A welding torch sits in a plastic liner, 36 mm outside, between a robot's bracket and this removable half of the clamp. With the origin at the liner's centre and z along the torch, the liner's rims leave 28.1 mm between them; the bracket holds the far half, its flat face lies 0.5 mm beyond the axis, is 62 mm wide, and has M4 threads 11 mm deep at x = ±25.5 and z = ±7 mm. A knock of 200 N on the torch's neck, 130 mm from the origin, may come from any side and must not loosen it. Spatter and heat reach the part, torches are swapped with a hex key, and 500 caps are wanted each year.

The knock makes 200 × 0.13 = 26 N m. If it pulls at the cap, the two screw pairs 14 mm apart take at most 26 / 0.014 = 1.9 kN, or about 930 N a screw, which M4 bears well.

I mill the cap from 6061 bar. At 500 a year a casting tool wouldn't pay for such a small half shell, and its profile comes out in one pass round the outline. It is 28 mm long and fits between the liner's rims, so they stop the liner sliding.

The crown is 4 mm thick over the 36 mm bore. The ears are 7 mm thick and spread to 62 mm, like the bracket. Fillets of 4.5 mm join them to the crown, where the ears bend.

The cap stops 0.5 mm short of the axis. With the bracket's face that leaves a 1 mm gap, so the screws squeeze the liner before metal meets metal. Shallow spot faces seat the heads. They stay bare, as do the bore and both end faces: 0.05 mm of paint on each end would use up the 0.1 mm of play between the rims. Black paint covers the rest.

The part in OpenSCAD (millimetres):

```openscad
// Clamp cap.

$fn = 192;

CLEAR = 4.5;
SEAT = 7.6;
CLAMP_W = 62;
CLAMP_H = 28;
CLAMP_GAP = 1;
CLAMP_EAR = 7;
CLAMP_SCREW = 25.5;
LINER_D = 36;
eps = 0.01;

// A hole from y towards +y
module bore(y, d, depth) {
    translate([0, y, 0])
        rotate([-90, 0, 0])
            cylinder(d = d, h = depth);
}

// Four screws draw the cap across the gap
module clamp_screws() {
    for (x = [-CLAMP_SCREW, CLAMP_SCREW], z = [-CLAMP_H / 4, CLAMP_H / 4])
        translate([x, 0, z])
            children();
}

module clamp_cap_outline() {
    difference() {
        // fillets between the ears and the round back
        offset(r = -4.5) offset(delta = 4.5) {
            circle(LINER_D / 2 + 4);
            square([CLAMP_W, 2 * CLAMP_EAR + CLAMP_GAP], center = true);
        }
        circle(d = LINER_D);
        translate([-CLAMP_W / 2 - 1, -CLAMP_GAP / 2])
            square([CLAMP_W + 2, LINER_D]);
    }
}

module clamp_cap_holes() {
    clamp_screws() {
        bore(-CLAMP_EAR - 4, SEAT, 4.5);
        bore(-CLAMP_EAR, CLEAR, CLAMP_EAR + eps);
    }
}

difference() {
    linear_extrude(CLAMP_H, center = true)
        clamp_cap_outline();
    clamp_cap_holes();
}
```
